Sixty hubs a year join bought omni wheels to their drive shafts on a walking-assistant robot. Taking the wheel's inboard face as datum, the wheel is 27 mm wide with a 46.1 mm bore and six 4.5 mm holes on a 57 mm circle, the 12 mm shaft ends at 25.5 mm and has a key 4 mm wide from 14 to 24 mm, a 16 mm spacer on the shaft offers its end face at 12.5 mm, and a fixed bearing housing 35 mm across reaches outboard to 11 mm, with screw heads standing at 9.5 mm inboard of the datum. The floor pushes up with 431 N at 24 mm outboard, and the torque peaks at 4 N m.

The bearing housing has to end inside the wheel, so the hub is a cup turned over it. A 38 mm recess clears the housing by 1.5 mm all round and 1.5 mm at its end. That brings the bearings close under the load.

The hub is turned from 6061-T6. Barrel, flange face and 12 mm H7 bore are cut in one holding, so the wheel runs true to the shaft. The 46 mm barrel centres the wheel, and leaves a 4 mm wall round the recess.

A web 14 mm thick carries the bore and a broached keyway longer than the key. Its inner face rests on the spacer. Its outer face stands 1 mm past the shaft's end, so an end screw and washer can clamp it.

The flange is 68 mm across and 7 mm thick, with six M4 threads for the screws that draw the wheel on. Its back stays 2.5 mm from the housing's screw heads.

The part in CadQuery (millimetres):

```python
"""Wheel hub."""

import math
import cadquery as cq

LEAD_IN = 0.5
HUB_D, HUB_FLANGE_T, HUB_BARREL_D, HUB_L = 68, 7, 46, 26.5
HUB_RECESS_D, HUB_WEB = 38, 14
WHEEL_PCD, WHEEL_SCREWS = 57, 6
BEARING_BORE = 12
KEY_W = 4
HUB_KEYWAY = 7.8
KEYWAY = (False, True, False)


def polar(radius, angle):
    return radius * math.cos(math.radians(angle)), radius * math.sin(math.radians(angle))


def ring(diameter, count, start=0):
    return [polar(diameter / 2, start + 360 * k / count) for k in range(count)]


WHEEL_SCREW_SPOTS = ring(WHEEL_PCD, WHEEL_SCREWS)


def half_section(*points):
    """The half section of a round piece about Z, from (diameter, z) corners."""
    return cq.Workplane("XZ").polyline([(d / 2, z) for d, z in points]).close()


c, floor = LEAD_IN, HUB_L - HUB_WEB
hub = half_section(
    (HUB_RECESS_D + 2 * c, -HUB_FLANGE_T), (HUB_D - 2 * c, -HUB_FLANGE_T), (HUB_D, c - HUB_FLANGE_T), (HUB_D, -c), (HUB_D - 2 * c, 0),
    (HUB_BARREL_D, 0), (HUB_BARREL_D, HUB_L - c), (HUB_BARREL_D - 2 * c, HUB_L), (BEARING_BORE, HUB_L), (BEARING_BORE, floor + c),
    (BEARING_BORE + 2 * c, floor), (HUB_RECESS_D, floor), (HUB_RECESS_D, c - HUB_FLANGE_T),
).revolve(360, (0, 0, 0), (0, 1, 0))
hub = hub.cut(
    cq.Workplane("XY", origin=(0, 0, floor)).box(HUB_KEYWAY, KEY_W, HUB_WEB, centered=KEYWAY)
)
hub = (
    hub.copyWorkplane(cq.Workplane("XY"))
    .pushPoints(WHEEL_SCREW_SPOTS)
    .hole(4, HUB_FLANGE_T)
)

result = hub
```
